- Datum: the thumb's base pin, 3 mm; z along the drive's axis toward the tip, y toward the thumb's back, in mm.
- This is the main body of a robot thumb. It carries its own drive and turns 55 degrees about the base pin.
- Base: stands between bracket cheeks 9 apart. A fixed toothed wheel, 4.86 wide and 8.2 in radius, sits on the pin.
- Drive: worm axis at y 10.3, with the mesh at z 0. The gearmotor, 12 in diameter and 24 long, has its face at z 13.9 and a 10 mm nose with a flat.
- Tip joint: 3 mm pin at y 17.9, z 41.9, inside a fork 12.2 wide.
- Two links pass outside, 6.1 from the middle plane. Their common pin crosses near the base.
- A 1.5 mm cable must come down one side.
- A cover closes each side. Each is held by two M2 screws, at y 2.6, z 31.1 and at y 15.4, z 1.3.
- Loads: 50 N on the thumb's pad, 30 beyond the tip joint; 610 N of worm thrust.
- 300 a year.

Worm bore, gearmotor seat and both pivots must stay in line under load, so they are cut in one piece of 7075. Milling suits 300 a year.

The body is 12 mm wide, which fits the tip's fork and leaves 0.1 mm to each link. The gearmotor needs a 12.2 mm bore, so it lies in a cradle that is open at both sides. A set screw from the back bears on the flat of its nose.

Toward the base the body narrows to two feet, 8.6 mm over both, between the bracket's cheeks. A 4.9 mm slot for the wheel leaves 1.85 mm in each. These necks are the weak point: they are hollowed for the links' pin, then widen and blend into the body with generous radii. Their stress is estimated at 310 MPa, still to be tested.

One stepped bore takes the worm's bearings and the gearmotor's nose from the same side. A heel on the feet lands on the bracket as the closing stop. The cable lies in a 1.6 mm groove, clear of the link.

The part in FreeCAD (millimetres):

```python
"""Thumb housing."""

import math
import FreeCAD as App
import Part
from FreeCAD import Vector

MOUTH = 0.15
BUSH_FLANGE = 0.6
BUSH_FLANGE_T = 0.4
FLANGE_ROOM = 0.1
MAIN_PIN = 3
TOOTH_SHIFT = 0.25

# The worm is single-start and right-handed. Its lengths are measured from the middle of its thread toward the gearmotor.
WORM_MODULE, WORM_PITCH_R = 0.7, 2.8
WORM_ROOM_D = 7.4                       # the bore round it
WORM_COLLAR_TO = 6.1
WORM_MOTOR_AT = 13.9                    # the gearmotor's face
WHEEL_TEETH = 21
THUMB_CENTRES = WORM_MODULE * WHEEL_TEETH / 2 + TOOTH_SHIFT * WORM_MODULE + WORM_PITCH_R
SLOT_W = 4.9
WORM_JOURNAL = 5
WORM_BUSH, FAR_AT = (3, 5, 1.6), 4      # bore, outside, length; distance from the worm's middle. This far bush takes the thrust of opening.
KNOCK_OUT, FAR_SHOULDER = 4.4, 0.4      # it stops on a shoulder, and a drift pushes all out again through that
FAR_END = FAR_AT + WORM_BUSH[2]
MOTOR_ROOM = 12.2
NOSE_SEAT = 10
TAP_PAST = 0.9
THRUST_WASHER = (WORM_JOURNAL, 7, 0.2)  # picked for the end play
THRUST_PILOT = (8.5, 1)
THRUST_RELIEF = (8.3, 0.9)
THRUST_THREAD = (9, 2.1)
THRUST_AT, THRUST_L = WORM_COLLAR_TO + THRUST_WASHER[2], THRUST_PILOT[1] + THRUST_RELIEF[1] + THRUST_THREAD[1]
THRUST_END = THRUST_AT + THRUST_L
SET_SCREW = (2.5, 3)
SET_SCREW_AT = 12
CUTTER_R = 2.4                          # upright inside corners of pockets
SMALL_R = 1.2                           # inside corners of side outlines
BRACKET_H = 14.4
FORK_R = 0.8
THUMB_PIVOT = (12.2, 4.3)               # the base pin: out from the axis on which the bracket swings, and up from the bracket's mid-height
THUMB_STOP = 13
HEEL_REACH, HEEL_H, FOOT_R = 4.6, 1.5, 3
THUMB_TIP_PIVOT = (35.5, 28.6)          # from the base pin, in the bracket's axes; a turn by DRIVE_LEAN brings it into the housing's
DRIVE_LEAN, COVER_LEAN = 28, 34
HOUSING_W, HOUSING_NARROW, HOUSING_BACK, LUG_R, LUG_GAP = 12, 8.6, 19.3, 3, 6.8
THUMB_BUSH = (MAIN_PIN, 4, 1.8)         # two at the base and two at the tip
COVER_SCREWS = ((-0.7, 31.2), (15.2, 2.9))


def polar(radius, angle):
    return radius * math.cos(math.radians(angle)), radius * math.sin(math.radians(angle))


def turned(point, angle):
    p = App.Rotation(Vector(0, 0, 1), angle).multVec(Vector(point[0], point[1], 0))
    return p.x, p.y


def contour(plane, circles):
    """A face inside a belt that runs anticlockwise round circles (u, v, r); r < 0 is a hollow, no r a sharp corner."""
    circles = [(Vector(c[0], c[1], 0), c[2] if len(c) > 2 else 0) for c in circles]
    runs = []
    for (a, ra), (b, rb) in zip(circles, circles[1:] + circles[:1]):
        way = math.atan2(b.y - a.y, b.x - a.x) - math.asin((rb - ra) / (b - a).Length)
        out = Vector(math.sin(way), -math.cos(way), 0)
        runs.append((a + out * ra, b + out * rb, way))
    edges = []
    for (start, end, way), (following, _, next_way), (centre, radius) in zip(runs, runs[1:] + runs[:1], circles[1:] + circles[:1]):
        edges.append(Part.LineSegment(start, end).toShape())
        if (following - end).Length > 1e-6:
            turn = (next_way - way) % (2 * math.pi)
            if radius < 0:
                turn -= 2 * math.pi
            mid = way + turn / 2
            middle = centre + Vector(math.sin(mid), -math.cos(mid), 0) * radius
            edges.append(Part.Arc(end, middle, following).toShape())
    face = Part.Face(Part.Wire(edges))
    face.Placement = plane
    return face


def outline(plane, corners):
    """A face inside corners (u, v), each rounded if it has a radius as its third number."""
    points = [Vector(c[0], c[1], 0) for c in corners]
    if sum(p.cross(q).z for p, q in zip(points, points[1:] + points[:1])) < 0:
        return outline(plane, corners[::-1])
    circles = []
    for k, corner in enumerate(corners):
        radius = corner[2] if len(corner) > 2 else 0
        back, on = (points[k - 1] - points[k]).normalize(), (points[(k + 1) % len(points)] - points[k]).normalize()
        centre = points[k] + (back + on) * (radius / abs(back.cross(on).z)) if radius else points[k]
        circles.append((centre.x, centre.y, math.copysign(radius, on.cross(back).z)))
    return contour(plane, circles)


def rectangle(plane, u0, u1, v0, v1, radius=0):
    return outline(plane, [(u0, v0, radius), (u1, v0, radius), (u1, v1, radius), (u0, v1, radius)])


def disc(plane, diameter, place=(0, 0)):
    face = Part.Face(Part.Wire(Part.makeCircle(diameter / 2, Vector(place[0], place[1], 0))))
    face.Placement = plane
    return face


def side(x=0):
    """The plane across x, with u = y and v = z."""
    return App.Placement(Vector(x, 0, 0), App.Rotation(Vector(1, 1, 1), 120))


def front(y=0):
    """The plane across y, with u = x and v = z; it faces -y."""
    return App.Placement(Vector(0, y, 0), App.Rotation(Vector(1, 0, 0), 90))


def level(z=0):
    return App.Placement(Vector(0, 0, z), App.Rotation())


def far_seat(start, through):
    """Half section (radius, distance toward the far bush) of the worm's room and the far bush's seat."""
    room, far = WORM_ROOM_D / 2, WORM_BUSH[1] / 2
    return [(room, start), (room, FAR_AT), (far + MOUTH, FAR_AT), (far, FAR_AT + MOUTH), (far, FAR_END), (KNOCK_OUT / 2, FAR_END), (KNOCK_OUT / 2, through), (0, through)]


THRUST_TAPPED = THRUST_END - THRUST_THREAD[1] - TAP_PAST


def thumb_seats(through):
    """The gearmotor's seat, and under it the thread, the seat and the shoulder of the thrust bush."""
    face, nose, thread_r, pilot = -WORM_MOTOR_AT, NOSE_SEAT / 2, THRUST_THREAD[0] / 2, THRUST_PILOT[0] / 2
    return [(0, face), (nose + MOUTH, face), (nose, face + MOUTH), (nose, -THRUST_END), (thread_r, -THRUST_END), (thread_r, -THRUST_TAPPED), (pilot, -THRUST_TAPPED), (pilot, -THRUST_AT),
            *far_seat(-THRUST_AT, through)]


def flange_seat(size):
    """The diameter of the counterbore in which a flanged bush stops flush."""
    return size[1] + BUSH_FLANGE + FLANGE_ROOM


HOUSING_LUG = turned(THUMB_TIP_PIVOT, DRIVE_LEAN)
HOUSING_SCREWS = tuple(turned(screw, DRIVE_LEAN - COVER_LEAN) for screw in COVER_SCREWS)
HOUSING_CEILING, HOUSING_SEAT_END, HOUSING_SLOT, LUG_ROOT = 6, 4.7, (5.4, 8.5), 38.3      # the slot's back and top
WHEEL_NOTCH_TOP, FAR_BOSS_FRONT, MOTOR_WINDOW = 7.8, 7.3, (6.8, 13.8)
NECK_WAIST, NECK_R, NECK_BACK, NECK_BLEND = (1.5, 3), 3, 2.8, 1.6       # each foot's neck is hollowed for the links' pin, widens above it and blends into the body
LEAD_POCKET, LEAD_POCKET_FLOOR = (4.4, 8, 31, 38.2), -2        # y and z
LANE_TOP, LANE_LEAN, LANE_W = (5.35, 33), 13.5, 1.6
LANE_L = 22.5


def on_lane(distance):
    u, v = polar(distance, 90 - LANE_LEAN)
    return LANE_TOP[0] - u, LANE_TOP[1] - v


def lane(plane, length, width):
    return contour(plane, [(*on_lane(width / 2), width / 2), (*on_lane(length - width / 2), width / 2)])


half, end, land = HOUSING_W / 2, -FAR_END - FAR_SHOULDER, BRACKET_H / 2 - THUMB_PIVOT[1]
(near, far), face = MOTOR_WINDOW, WORM_MOTOR_AT
across = Vector(HOUSING_W, 0, 0)
heel = [(*turned(corner[:2], DRIVE_LEAN - THUMB_STOP), *corner[2:]) for corner in (
    (-0.6, land + 2.2), (0.5 - HEEL_REACH, land + HEEL_H - 0.5, 0.5), (-HEEL_REACH, land), (-3.25, land - FORK_R, -FORK_R))]

housing = outline(side(-half), [
    (-2.2, 4.1), NECK_WAIST, (NECK_BACK, WHEEL_NOTCH_TOP, SMALL_R), (4.4, WHEEL_NOTCH_TOP, SMALL_R), (7, HOUSING_SEAT_END), (far, HOUSING_SEAT_END, SMALL_R), (far, -FAR_AT, SMALL_R),
    (FAR_BOSS_FRONT, -FAR_AT), (FAR_BOSS_FRONT, end, 0.8), (13.4, end, 1), (HOUSING_BACK, -2, 3), (HOUSING_BACK, 25, 20), (22, 39.6, 2.5), (HOUSING_LUG[0] + 2.6, HOUSING_LUG[1] + 1.3),
    (HOUSING_LUG[0] - LUG_R, HOUSING_LUG[1]), (far, 36, 6), (far, face, 1.6), (near, face, 1.6), (near, 40.4, 0.6), (1.6, 39.3, 0.8)]).extrude(across)
foot = contour(side(-half), [(0, 0, FOOT_R), NECK_WAIST, (-1.8, 5.4), *heel]).extrude(across)
housing = housing.fuse(foot).removeSplitter()
for corner, radius in ((NECK_WAIST, NECK_R), (heel[0], SMALL_R)):
    edge = min(housing.Edges, key=lambda e: (e.CenterOfMass - Vector(0, *corner)).Length)
    housing = housing.makeFillet(radius, [edge])
housing = housing.fuse(disc(side(-half), 2 * LUG_R, HOUSING_LUG).extrude(across)).removeSplitter()

cuts = []
for way in (1, -1):     # the foot passes between the bracket's cheeks
    cuts.append(rectangle(side(way * HOUSING_NARROW / 2), -8, 12.6, -12, 0).extrude(Vector(way * half, 0, 0)))
    cuts.append(rectangle(front(4), way * HOUSING_NARROW / 2, way * HOUSING_W, -12, HOUSING_CEILING, NECK_BLEND).extrude(Vector(0, -12, 0)))
    for width, place in ((HOUSING_NARROW, (0, 0)), (HOUSING_W, HOUSING_LUG)):
        cuts.append(disc(side(way * width / 2), flange_seat(THUMB_BUSH), place).extrude(Vector(-way * BUSH_FLANGE_T, 0, 0)))
cuts.append(rectangle(level(HOUSING_SLOT[1]), -SLOT_W / 2, SLOT_W / 2, -10, HOUSING_SLOT[0], CUTTER_R).extrude(Vector(0, 0, -13)))
cuts.append(disc(level(face), MOTOR_ROOM, (0, THUMB_CENTRES)).extrude(Vector(0, 0, 35)))
cuts.append(outline(front(THUMB_CENTRES), [(r, -along) for r, along in thumb_seats(1 - end)]).revolve(Vector(0, THUMB_CENTRES, 0), Vector(0, 0, 1), 360))
cuts.append(disc(front(HOUSING_BACK), SET_SCREW[0], (0, SET_SCREW_AT)).extrude(Vector(0, THUMB_CENTRES - HOUSING_BACK, 0)))
cuts.append(rectangle(side(-LUG_GAP / 2), THUMB_CENTRES, 24, LUG_ROOT, 48).extrude(Vector(LUG_GAP, 0, 0)))
cuts.append(rectangle(side(LEAD_POCKET_FLOOR), *LEAD_POCKET, SMALL_R).extrude(Vector(-half, 0, 0)))
cuts.append(lane(side(-half), LANE_L, LANE_W).extrude(Vector(LANE_W, 0, 0)))
for place in ((0, 0), HOUSING_LUG):
    cuts.append(disc(side(-half), THUMB_BUSH[1], place).extrude(across))
for place in HOUSING_SCREWS:
    cuts.append(disc(side(-half), 2, place).extrude(across))
for tool in cuts:
    housing = housing.cut(tool)

result = housing.removeSplitter()
Part.show(result)
```
